This lever lies under the base of a bench evaporator and turns a lift disc 30° each way; pressing its grip first frees a lock. From the disc's pivot and the bench, it hinges on an 8 mm pin through the disc's lugs (29.4 mm wide, 25 behind, 24 up), a 12 mm spring 85 behind pushes it down from the disc's underside at 33, and a notch plate, 11 up and starting at 131.5 mm radius, takes a 4 mm pin from it at 134 mm, 2.5 mm deep. The base's front edge is 12 up and reaches 184 mm along the lever, 8 mm spacers at 163 mm radius and 35.8° each side end the swing, and a 60 mm grip sits at 235 mm, held from below by two countersunk 3.5 mm screws 14 mm each side of its middle; the hand gives up to 50 N in any direction, the pressed grip must clear the bench, and 3,000 are made a year.

The space under the base is low, so the lever is 3 mm S355, laser-cut, bent and painted. It lies 8 to 11 mm above the bench and passes 1 mm below the base's edge.

Round the hinge it is a channel, 30 mm wide inside, whose flanges hold the pin. At the tail they meet the disc after 1.1° of press. The locking pin, 159 mm from the hinge, has then dropped 3 mm and is out of its notch.

Short of the notch plate a flat neck 24 mm wide takes over, which meets the spacers 0.5 mm past the last notch.

Beyond the base, from 186 to 202 mm, the neck steps up 3 mm. The pressed grip then stays 5.4 mm above the bench instead of 2.4 mm. A full 50 N also bends the neck (24 x 3³ / 12 = 54 mm⁴) and lowers the grip's far edge by another 3 mm. That leaves 2.4 mm, less what the disc gives; without the step the grip would touch.

At the locking pin's hole, its weakest place, 50 N on the grip gives 50 x 101 / 30 = 168 MPa, about half the steel's yield.

The model, in CadQuery:

```python
"""Lever."""

from math import atan2, radians, tan
import cadquery as cq


def slope(length, angle):
    return length * tan(radians(angle))


WALL = 3
PRESS = 1.1
DISC_TOP = 36
LEVER_Z = 8
LEVER_T = 3
LEVER_W = 36
JOGGLE = (186, 202)
GRIP_R = 235
GRIP_D = 60
GRIP_Z = 11
LEVER_TOP, GRIP_FLOOR = LEVER_Z + LEVER_T, GRIP_Z + LEVER_T
HINGE_D = 8
HINGE_Y = 25
HINGE_Z = 24
LEVER_TAIL = 95
PAWL_R = 134
GRIP_SCREWS = [(-14, 0), (14, 0)]  # from the middle of the grip


def lever_blank():
    half, flat = LEVER_W / 2, LEVER_W / 2 - 2 * LEVER_T
    top = DISC_TOP - WALL - slope(LEVER_TAIL - HINGE_Y, PRESS)  # pressed, the tail meets the disc
    length = LEVER_TAIL + 122

    # a bent channel, with inside radii of one thickness
    channel = (
        cq.Workplane("XZ", origin=(0, LEVER_TAIL, 0))
        .moveTo(-half, LEVER_Z).lineTo(half, LEVER_Z).lineTo(half, top).lineTo(-half, top).close()
        .extrude(length)
        .edges("|Y and <Z").fillet(2 * LEVER_T)
    )
    inside = half - LEVER_T
    room = (
        cq.Workplane("XZ", origin=(0, LEVER_TAIL + 1, 0))
        .moveTo(-inside, LEVER_TOP).lineTo(inside, LEVER_TOP).lineTo(inside, top + 1).lineTo(-inside, top + 1).close()
        .extrude(length + 2)
        .edges("|Y and <Z").fillet(LEVER_T)
    )
    channel = channel.cut(room)

    # it steps up once it is clear of the base
    shift = LEVER_T * tan(atan2(GRIP_Z - LEVER_Z, JOGGLE[1] - JOGGLE[0]) / 2)
    neck = (
        cq.Workplane("YZ")
        .polyline([
            (-GRIP_R, GRIP_Z), (-JOGGLE[1], GRIP_Z), (-JOGGLE[0], LEVER_Z), (0, LEVER_Z),
            (0, LEVER_TOP), (-JOGGLE[0] + shift, LEVER_TOP), (-JOGGLE[1] + shift, GRIP_FLOOR), (-GRIP_R, GRIP_FLOOR),
        ])
        .close()
        .extrude(flat, both=True)
    )
    for y, z, radius in [
        (-JOGGLE[1], GRIP_Z, LEVER_T),
        (-JOGGLE[1] + shift, GRIP_FLOOR, 2 * LEVER_T),
        (-JOGGLE[0], LEVER_Z, 2 * LEVER_T),
        (-JOGGLE[0] + shift, LEVER_TOP, LEVER_T),
    ]:
        neck = neck.edges("|X").edges(cq.selectors.NearestToPointSelector((0, y, z))).fillet(radius)

    grip = cq.Workplane("XY", origin=(0, -GRIP_R, GRIP_Z)).circle((GRIP_D - 1) / 2).extrude(LEVER_T)
    return channel.union(neck).union(grip)


lever = lever_blank()

# hinge pin, reamed through both sides
lever = (
    lever.copyWorkplane(cq.Workplane("YZ", origin=(LEVER_W / 2, 0, 0)))
    .pushPoints([(HINGE_Y, HINGE_Z)])
    .hole(HINGE_D - 0.03)
)

# pawl pin, reamed
lever = (
    lever.copyWorkplane(cq.Workplane("XY", origin=(0, 0, LEVER_TOP)))
    .pushPoints([(0, -PAWL_R)])
    .hole(3.97)
)

# grip screws, countersunk from below
lever = (
    lever.copyWorkplane(cq.Workplane(cq.Plane((0, -GRIP_R, GRIP_Z), (1, 0, 0), (0, 0, -1))))
    .pushPoints(GRIP_SCREWS)
    .cskHole(4, 7.5, 90)
)

result = lever
```
